Needed: the piston for a 20 mm bore, 15 mm stroke stopper cylinder. Distances run back from its front face, which bears on a flat washer.

- Rod: a 10.03 mm stub that reaches 14 mm back. Its last 2.5 mm is a thin tube that can be opened to 10.8 mm. An 8 x 1 mm O-ring, in a groove 5 to 6.3 mm back, seals the stub in the piston's bore.
- Magnet: 19.4 x 13.2 x 3.2 mm, with a 1 mm rubber gasket in front, to be squeezed to 0.8 mm.
- Seal 20 x 14 x 2.2 mm, and slit guide ring 20 x 16.9 x 4 mm.
- Rear stop: a plastic ring, 12 to 16 mm across, 31 mm behind the front face's foremost position.

A side load of 130 N, 82.5 mm ahead of the front face, tilts the rod about a bush centred 12.7 mm ahead of that face. The guide ring holds against it. Friction there eats into a weak return pull. Air reaches 1 MPa. 3,000 a year.

Stroke and rear stop fix the length: 31 less 15 is 16 mm. Within that, the guide ring matters most, since its distance from the rod's bush sets the side forces and the friction. I put its groove at the very end behind a 1 mm land, which gives 25.6 mm between centres. The ring then carries 130 x 69.8 / 25.6 = 354 N, or 4.4 MPa over 20 x 4 mm.

A nose 13 mm across and 4 mm long carries the 3.2 mm magnet and leaves 0.8 mm for the gasket. The seal groove follows, with 2 mm of wall down to the bore. The outside is 19.6 mm, so only seal and ring touch the cylinder.

The 10 mm bore is a light press on the stub. From 11.5 mm it opens to 10.8 mm, where the rod's thin end is flared, and a 12 mm recess gives access for that. 6061 is turned with outside, grooves and bore in one chucking, so they run true.

CAD program (FreeCAD, mm):

```python
"""Piston."""

import FreeCAD as App
import Part
from FreeCAD import Vector

BORE = 20
LEAD_IN, EDGE = 0.5, 0.3
PISTON_D = 19.6
PISTON_L = 16
NOSE_D, NOSE_L = 13, 4
PISTON_SEAL_ROOT, PISTON_SEAL_AT, PISTON_SEAL_W = 14, 5.5, 2.5
WEAR_ROOT = 16.9
WEAR_GROOVE_W = 4.15
WEAR_LAND = 1
WEAR_AT = PISTON_L - WEAR_LAND - WEAR_GROOVE_W
RIVET_D = 10
RIVET_LAND = 11.5
FLARE_D, FLARE_L, PISTON_RECESS_D = 10.8, 2.5, 12  # the rod's thin end is opened by 8 %


def half_section(points):
    """A turned piece's half section from (radius, z) points."""
    corners = [Vector(r, 0, z) for r, z in points]
    return Part.Face(Part.makePolygon(corners + corners[:1]))


def ring_section(outside, bore, z0, z1):
    return half_section([(bore / 2, z0), (outside / 2, z0), (outside / 2, z1), (bore / 2, z1)])


def turned(section):
    return section.revolve(Vector(0, 0, 0), Vector(0, 0, 1), 360)


PISTON_OUTSIDE = [(NOSE_D / 2 - EDGE, 0), (NOSE_D / 2, -EDGE), (NOSE_D / 2, -NOSE_L), (PISTON_D / 2, -NOSE_L)]
PISTON_RECESS = [(PISTON_RECESS_D / 2, -PISTON_L), (PISTON_RECESS_D / 2, -RIVET_LAND - FLARE_L), (FLARE_D / 2, -RIVET_LAND - FLARE_L), (RIVET_D / 2, -RIVET_LAND)]
PISTON_MOUTH = [(RIVET_D / 2 + EDGE, 0), (RIVET_D / 2, -2 * LEAD_IN)]

piston = turned(half_section([*PISTON_OUTSIDE, (PISTON_D / 2, EDGE - PISTON_L), (PISTON_D / 2 - EDGE, -PISTON_L), *PISTON_RECESS, *PISTON_MOUTH[::-1]]))
piston = piston.cut(turned(ring_section(BORE, PISTON_SEAL_ROOT, -PISTON_SEAL_AT - PISTON_SEAL_W, -PISTON_SEAL_AT)))
piston = piston.cut(turned(ring_section(BORE, WEAR_ROOT, -WEAR_AT - WEAR_GROOVE_W, -WEAR_AT)))

result = piston
Part.show(result)
```
